- Houses an adjustable pressure regulator on the front of a hydraulic block. Oil lifts a spring-loaded poppet and spills back to the block.
- Datum: the inlet port on the block's vertical face; z up, in mm.
- Block: 48 wide, inlet at z 0, outlet at z 17, each sealed by a 9 x 1.8 O-ring. Four M5 threads at x ±18, z -10 and +18.
- The adjusting axis is vertical, 30 in front of the block.
- Valve seat: hardened ring, 12.04 diameter, 8 high, top edge at z 13, pressed in.
- Above it slide a 13.9 poppet and a 13.92 spring follower, whose O-ring rises to z 58.7. The spring is 13 across.
- A cap with an M20x1.5 stud, 8 long, rests on the body at z 74.
- Inlet 90 bar, spring side at tank pressure; 3.4 L/min of mineral oil.
- Outdoors; 1,200 a year.

Seat, poppet, spring and cap must share one axis, or the poppet's cone will not close all round. So the cap's thread, the 14 mm spring bore and the 12 mm seat bore are all cut in one set-up from above.

The body is milled from ductile iron. Poppet and follower slide directly in it, and iron wears less there than aluminium. The pressed-in seat keeps the wall round it in tension, which suits ductile iron better than grey. An 8 mm hole below leaves a step that the seat rests on.

Two 6 mm cross drillings lead to the block, one below the seat and one just above it. At 90 bar the inlet's O-ring recess pushes the body off with 1.1 kN (9 N/mm² x 121 mm²), which four M5 bolts hold.

The base is 48 mm wide like the block and 47 mm high, enough to surround the bolts. Above it only a 40 x 38 mm column goes on to the cap. Its front would cover the bolts, so 10 mm wide scallops clear a way to their sunk heads.

CAD program (build123d, mm):

```python
"""Regulator body. The adjusting axis is Z, and z = 0 is the underside, 18 below the inlet port; the face toward the block is +y, at y = 30."""

import math
from typing import NamedTuple
from build123d import *

Y = Vector(0, 1, 0)
Z = Vector(0, 0, 1)
BOTH = (-1, 1)
M20F = (20, 1.5)
M5_HOLE = 5.5
POINT = 0.3  # length of a 118 degree drill's point, in diameters
PACK_Y = -28
PACK_Z = 100
BLOCK = 130
BLOCK_T = 48
EDGE, FACE = BLOCK / 2, BLOCK_T / 2
PRESSURE_UP, RETURN_UP = 23, 40  # the block's two ports, above its middle
REG_Y, REG_Z, REG_H, REG_BASE_H = -123, 105, 92, 47
REG_BACK, REG_LUG, REG_FRONT = PACK_Y - EDGE - REG_Y, -13, -21
REG_HALF, REG_REAR, REG_CORNER, REG_SLANT, REG_SCALLOP, REG_HEAD, REG_EDGE = 20, 17, 3, 30, 10, 5.5, 0.8
REG_SCREWS = [(s * 18, z) for s in BOTH for z in (8, 36)]
REG_SEAT_Z = 31
REG_SEAT_D = 12
REG_BORE = 14
SEAT_L = 8
REG_CAP_ROOM, REG_CAP_THREAD = 13, 10.5
RING_SEAT = 12.4
RING_DEPTH = 1.35


def at(point, way=Z, across=None):
    """A place whose z points along way."""
    return Location(Plane(Vector(point), x_dir=across, z_dir=way))


def section(*points, plane=Plane.XZ):
    """A closed outline; as (r, z) on XZ it is revolved about Z."""
    return plane * Face(Wire.make_polygon([Vector(p) for p in points]))


def slab(x0, x1, y0, y1, z0, z1, mode=Mode.ADD):
    with Locations(((x0 + x1) / 2, (y0 + y1) / 2, (z0 + z1) / 2)):
        Box(abs(x1 - x0), abs(y1 - y0), abs(z1 - z0), mode=mode)


def boss(point, way, d, length, mode=Mode.ADD):
    with Locations(at(point, way)):
        Cylinder(d / 2, length, align=(Align.CENTER, Align.CENTER, Align.MIN), mode=mode)


def bore(point, way, d, depth):
    boss(point, way, d, depth, Mode.SUBTRACT)


def slot(start, end, width, mode=Mode.ADD):
    """In a sketch, between the centres of its ends."""
    run = Vector(end) - Vector(start)
    with Locations(Vector(start) + run / 2):
        SlotCenterToCenter(run.length, width, rotation=math.degrees(math.atan2(run.Y, run.X)), mode=mode)


def drill(point, way, d, depth):
    """A blind hole that ends in the drill's point."""
    place = at(point, way)
    revolve(place * section((0, 0), (d / 2, 0), (d / 2, depth), (0, depth + POINT * d)), Axis(point, way), mode=Mode.SUBTRACT)


def lead_in(point, way, d):
    revolve(at(point, way) * section((0, 0), (d / 2 + 0.4, 0), (d / 2 - 0.4, 0.8), (0, 0.8)), Axis(point, way), mode=Mode.SUBTRACT)


class Holes(NamedTuple):
    """A line of a hole table. depth is that of the full diameter d; the core hole runs on by past."""
    name: str
    kind: str
    mouths: list
    way: Vector
    d: float
    depth: float
    core: float
    past: float = 0
    pitch: float = 0
    lead: bool = False


def drilled(name, mouths, way, d, depth):
    return Holes(name, "drilled", mouths, way, d, depth, d)


def through(name, mouths, way, d, wall):
    return drilled(name, mouths, way, d, wall + 0.5)


def sunk(name, mouths, way, d, depth):
    """With a flat floor."""
    return Holes(name, "sunk", mouths, way, d, depth, d)


def bored(name, mouths, way, d, depth, lead=True):
    """With a flat floor; H7, but H6 for the pressed-in valve seat."""
    return Holes(name, "bored", mouths, way, d, depth, round(d - 0.4, 1), lead=lead)


def core(thread):
    """The diameter of the tapping drill."""
    return round(thread[0] - thread[1], 1)


def tapped(name, mouths, way, thread, depth, past=None):
    """With past = 0, another line of the table gives the core hole."""
    d, pitch = thread
    return Holes(name, "tapped", mouths, way, d, depth, core(thread), 2.5 * pitch if past is None else past, pitch)


def holes(*table):
    for h in table:
        for mouth in h.mouths:
            if h.kind == "drilled" or h.past:
                drill(mouth, h.way, h.core, h.depth + h.past)
            if h.kind not in ("drilled", "chamfered"):
                bore(mouth, h.way, h.d, h.depth)
            if h.lead:
                lead_in(mouth, h.way, h.d)


REG_PORTS = [(0, REG_BACK, PACK_Z + height - REG_Z) for height in (PRESSURE_UP, RETURN_UP)]
REG_SCALLOPS = [((x, z), (x, -REG_SCALLOP) if z < REG_BASE_H / 2 else (math.copysign(FACE + REG_SCALLOP, x), z)) for x, z in REG_SCREWS]  # from each bolt outward
REG_HOLES = [
    through("bolts", [(x, REG_BACK, z) for x, z in REG_SCREWS], -Y, M5_HOLE, REG_BACK - REG_LUG),
    sunk("bolt heads", [(x, REG_LUG, z) for x, z in REG_SCREWS], Y, 9, REG_HEAD),
    sunk("O-ring seats", REG_PORTS, -Y, RING_SEAT, RING_DEPTH),
    drilled("inlet and outlet", REG_PORTS, -Y, 6, REG_BACK),
    sunk("room of the cap", [Z * REG_H], -Z, core(M20F), REG_CAP_ROOM),
    tapped("cap thread", [Z * REG_H], -Z, M20F, REG_CAP_THREAD, 0),
    bored("spring room", [Z * (REG_H - REG_CAP_ROOM)], -Z, REG_BORE, REG_H - REG_CAP_ROOM - REG_SEAT_Z),
    bored("bore of the seat", [Z * REG_SEAT_Z], -Z, REG_SEAT_D, SEAT_L, lead=False),
    drilled("inlet", [Z * (REG_SEAT_Z - SEAT_L)], -Z, 8, REG_SEAT_Z - SEAT_L - REG_PORTS[0][2] + 3.5),
]

field = REG_HALF - (REG_LUG - REG_FRONT) * math.tan(math.radians(REG_SLANT))
with BuildPart() as part:
    slab(-FACE, FACE, REG_LUG, REG_BACK, 0, REG_BASE_H)
    fillet(part.edges().filter_by(Axis.Y), REG_CORNER)
    extrude(section((-field, REG_FRONT), (field, REG_FRONT), (REG_HALF, REG_LUG), (REG_HALF, REG_REAR), (-REG_HALF, REG_REAR), (-REG_HALF, REG_LUG), plane=Plane.XY), REG_H, Z)
    chamfer(part.edges().group_by(Axis.Z)[-1], REG_EDGE)
    with BuildSketch(Plane.XZ.offset(-REG_LUG)):
        for bolt, end in REG_SCALLOPS:
            slot(bolt, end, REG_SCALLOP)
    extrude(amount=REG_LUG - REG_FRONT, mode=Mode.SUBTRACT)
    holes(*REG_HOLES)

result = part.part
```
